Fitters tighten a busbar joint through round ports in its steel cover. Each port then needs a closure that comes out by hand for inspection.

- Port: 32 mm diameter in 1.5 mm painted sheet.
- Bolt behind it: a 16 mm hexagon head, nominally on the port's axis. Until it is tightened, the head stands 5.4 mm out beyond the cover's outer face, and the closure must fit then too.
- A tag of 22 mm diameter sits on the bolt, from 1.1 to 2.6 mm behind the outer face. A spring washer of 29 mm diameter starts 9.6 mm behind it.
- Float: the bolt and the cover can each shift 2 mm either way along the busbars, so head and tag can stand up to 4 mm off the port's axis. Slots for the cover's screws let it be centred on the bolt.
- Projection from the cover: at most 15 mm.
- IP55, indoors, on a housing up to 40 K above the room.
- No tools, and no loose fasteners that could fall into the joint.
- 400 a year, and another 400 of the same shape that an inspector can see through.

A snap-in plug needs no fasteners. Silicone stands the warmth, stays elastic and can be had clear, so one compression mould makes both the black and the see-through version.

The neck is 32.8 mm across in a 32 mm port, so its wall is squeezed by 0.4 mm all round and seals. Behind the sheet a barb 34.4 mm across holds the plug. It gives by about 7% to pass the port, and the sloping end of the skirt starts it. In the mould the barb is only 0.8 mm proud of the neck, so it strips out without a split tool. Outside, a 40 mm rim covers the port's edge.

The plug is hollow, with 6 mm of depth beyond the cover's face, and clears the untightened bolt head by 0.6 mm. The bore is at least 27.4 mm wide as moulded and about 26.8 mm once squeezed in the port. It is tightest while the barb goes through, level with the tag: the wall is then pressed in by 1.2 mm all round and leaves about 25 mm, which passes the tag up to 1.5 mm off the port's axis. The float allows 4 mm, so the fitter centres the port on the bolt before tightening the cover's screws. The skirt reaches 5 mm behind the face and stays 4.6 mm from the spring washer. The crown projects 8.5 mm.

CAD program (build123d, mm):

```python
"""Port plug."""

from build123d import *

SHEET = 1.5
PORT_D = 32
PLUG_D = 40
PLUG_HOLLOW = 6

neck, rim, top = PORT_D / 2 + 0.4, PLUG_D / 2, PLUG_HOLLOW + 2.5
with BuildPart() as plug:
    with BuildSketch(Plane.XZ):
        Polygon((0, PLUG_HOLLOW), (neck - 2.7, PLUG_HOLLOW), (neck - 2.4, -5), (neck - 1, -5), (neck + 0.8, -SHEET - 0.5),
                (neck + 0.8, -SHEET), (neck, -SHEET), (neck, 0), (rim, 0), (rim - 0.2, 2.5), (neck + 0.5, 2.5), (neck - 0.5, top),
                (5, top), (4.5, top - 1), (0, top - 1), align=None)
    revolve(axis=Axis.Z)

result = plug.part
```
